- Part of a post that lets a robotic mower's cover shift when it bumps into something. It tilts up to 14 degrees any way and guides a steel stem.
- Datum: the centre it tilts about.
- Seat: an upward-facing spherical cup of 9.1 mm radius in glass-filled nylon. Below it a throat widens from 12.6 mm diameter at -6.5 to 14.4 mm at -10.5 mm.
- Stem: 6 mm. On two of the four posts it also slides up 5 mm.
- A rubber washer on the stem bears down at +27 mm; a clip or a stop meets the lower end at -15 mm.
- A rubber ring of 10.5 mm bore grips it from +4.5 to +10.5 mm and must not creep up.
- Load: about 10 N down plus a spring's pull, and 3.6 N sideways at +42 mm.
- Dust and damp; no upkeep. 32,000 a year.

It slides on nylon outside and on steel inside, without upkeep, so it is moulded in acetal.

Only the lower half of a ball is needed, because weight and the spring press it down: a hemisphere of 9 mm radius in the 9.1 mm cup. If the cover is pulled up, the clip or stop can lift it off the seat, and the spring seats it again when the cover is let go. A groove round it keeps the section from getting thick, which would sink in moulding, and holds grease.

The bore is 6.25 mm and runs the full 42 mm, from -15 to +27 mm, so the stem can't cock and jam when it slides. The tail is 8.4 mm thick at its end and clears the throat at 14 degrees. The upper tube is about 10.9 mm where the rubber ring sits, slightly more than the ring's bore, and a bead right above the ring stops it from creeping up.

The mould parts along the axis, and a long pin forms the bore.

The part in CadQuery (millimetres):

```python
"""Post rocker."""

import math
import cadquery as cq

ROCKER_R = 9
STEM_D = 6
ROCKER_ENDS = (-15, 27)
CENTRING_ENDS = (4.5, 10.5)


def slope(degrees):
    return math.tan(math.radians(degrees))


def turned(profile):
    return cq.Workplane("XZ").polyline(profile).close().revolve(360, (0, 0, 0), (0, 1, 0))


def rod(d, z0, z1, d1):
    """Round, d across at z0 and d1 at z1."""
    return turned([(0, z0), (d / 2, z0), (d1 / 2, z1), (0, z1)])


def boss(d, face, root, draft=0.7):
    """Round with draft: d across at its face, wider at its root."""
    return rod(d, face, root, d + 2 * slope(draft) * abs(root - face))


low, top = ROCKER_ENDS
rocker = (
    cq.Workplane("XY")
    .sphere(ROCKER_R, angle1=-90, angle2=0)
    # cores the ball, and holds its grease
    .cut(turned([(5, 0), (10, 0), (10, -0.5)]))
    .cut(turned([(5, -2.8), (10, -2.4), (10, -4.4), (5, -4)]))
    .union(boss(STEM_D + 2.4, low, -4, draft=0.5))
    .union(boss(STEM_D + 4.4, top, -4))
    # a bead keeps the centring ring down
    .union(rod(STEM_D + 6.4, CENTRING_ENDS[1], CENTRING_ENDS[1] + 2, STEM_D + 4))
    .cut(cq.Workplane("XY", origin=(0, 0, low)).circle((STEM_D + 0.25) / 2).extrude(top - low))
)

result = rocker
```
